Please design the input shaft of a belt-driven stage. Positions run along the shaft from the belt's middle, positive toward the input.

- Belt pulley: bore 20, from −25.5 to +17.5, keyed with a 6 × 6 × 32 key, two set screws in its hub. It must slide on from the rear.
- Bearings: 20 × 42 × 12 from 27.5 to 39.5, and 15 × 42 × 13 from −39.5 to −26.5. Their inner rings are pressed on, and fixed covers stop their outer rings from moving outward.
- Front cover: 20.6 bore, from 40 to 43.
- Customer's coupling: bore for 20 h7 with a 6 mm DIN 6885 key, outside the housing face at 47. It needs at least 34 of shaft.

The stalled motor gives 7.2 N m, and the belt then pulls sideways at the middle with up to 1,200 N. Speed stays below 600 rpm. The open end is handled often and must not rust. 600 a year.

Bending decides the strength. With 1,200 N midway between bearings 66.5 apart, the moment is 20 N m. At the pulley's keyway 16.5 mm of depth remains, which gives 45 MPa, modest for C45. Torsion from 7.2 N m adds only about 8 MPa.

The pulley sets the order of diameters. Its seat is 19.98, and the rear journal drops to 15.01, so the pulley passes over it freely and the rear bearing gets a shoulder. A collar 24 across, from 17.5 to 27.5, locates the pulley on one side and the front bearing on the other. The front journal is 20.01 for a press fit, and the stub returns to 19.98.

Reliefs 1.5 wide and 0.25 deep let the grinding wheel run out at the shoulders. Both keyways are 6 wide and 3.5 deep and lie in line, so they are milled in one set-up.

The stub ends at 85, 38 beyond the housing. The shaft is turned, keywayed and ground, then plated with 0.01 of electroless nickel against rust. The sizes given here hold after plating, so the seats and journals are ground 0.02 smaller and the keyways milled 0.02 wider.

The model, in OpenSCAD:

```openscad
// Drive shaft. Along z, with the pulley's seat about the origin and the input toward +z.

$fn = 96;
eps = 0.1;

EDGE = 0.5;  // chamfer on machined edges
HOUSING_W = 94;
RECESS_DEPTH = 7;
CAP_FACE = HOUSING_W / 2 - RECESS_DEPTH;
SPIGOT_L = 0.35;
END_FLOAT = 0.15;
// stub and pulley seat 20 h7
SHAFT_D = 20;
SHAFT_TIP = 85;
STUB_UNDER = 0.02;
// keyway for a DIN 6885 A 6 x 6 x 32 key
KEY_W = 6;
KEY_DEPTH = 3.5;
KEY_L = 32;
KEY_END = 3;
FRONT_BEARING_W = 12;
REAR_BEARING_W = 13;
BEARING_FACE = CAP_FACE - SPIGOT_L - END_FLOAT;
NECK_D = 15;
COLLAR_D = 24;
TAIL = BEARING_FACE;
CENTRE_DEPTH = 3.5;
// journals k6, with a relief at each ground shoulder
JOURNAL_OVER = 0.01;
RELIEF_W = 1.5;
RELIEF_DEPTH = 0.25;
COLLAR_FACE = BEARING_FACE - FRONT_BEARING_W;
SEAT_END = BEARING_FACE - REAR_BEARING_W;
PULLEY_W = 32;
PULLEY_FLANGE_T = 1.5;
PULLEY_FACE = PULLEY_W / 2 + PULLEY_FLANGE_T;
STUB_KEY_Z = SHAFT_TIP - KEY_END - KEY_L / 2;
PULLEY_KEY_Z = KEY_END + KEY_L / 2 - SEAT_END;

stub_d = SHAFT_D - STUB_UNDER;
rear_d = NECK_D + JOURNAL_OVER;
front_d = SHAFT_D + JOURNAL_OVER;
c = EDGE;
rear_relief = NECK_D - 2 * RELIEF_DEPTH;
front_relief = SHAFT_D - 2 * RELIEF_DEPTH;

// A round piece, from the (diameter, z) corners of its half section.
module turned(profile) {
    rotate_extrude()
        polygon([for (p = profile) [p[0] / 2, p[1]]]);
}

// A round-ended keyway along z, cut into the -y side of the shaft.
module keyway() {
    translate([0, KEY_DEPTH - SHAFT_D / 2, 0])
        rotate([90, 0, 0])
            linear_extrude(KEY_DEPTH + eps)
                hull()
                    for (s = [-1, 1])
                        translate([0, s * (KEY_L - KEY_W) / 2])
                            circle(d = KEY_W);
}

difference() {
    turned([
        [0, CENTRE_DEPTH - TAIL],
        [2 * CENTRE_DEPTH * tan(30), -TAIL],  // centre hole
        [rear_d - 2 * c, -TAIL],
        [rear_d, c - TAIL],
        [rear_d, -SEAT_END - RELIEF_W],
        [rear_relief, -SEAT_END - RELIEF_W],
        [rear_relief, -SEAT_END],
        [stub_d - 2 * c, -SEAT_END],
        [stub_d, c - SEAT_END],
        [stub_d, PULLEY_FACE - RELIEF_W],
        [front_relief, PULLEY_FACE - RELIEF_W],
        [front_relief, PULLEY_FACE],
        [COLLAR_D, PULLEY_FACE],
        [COLLAR_D, COLLAR_FACE],
        [front_relief, COLLAR_FACE],
        [front_relief, COLLAR_FACE + RELIEF_W],
        [front_d, COLLAR_FACE + RELIEF_W],
        [front_d, CAP_FACE],
        [stub_d, CAP_FACE],
        [stub_d, SHAFT_TIP - 2 * c],
        [stub_d - 4 * c, SHAFT_TIP],
        [0, SHAFT_TIP]
    ]);
    for (z = [STUB_KEY_Z, PULLEY_KEY_Z])
        translate([0, 0, z])
            keyway();
}
```
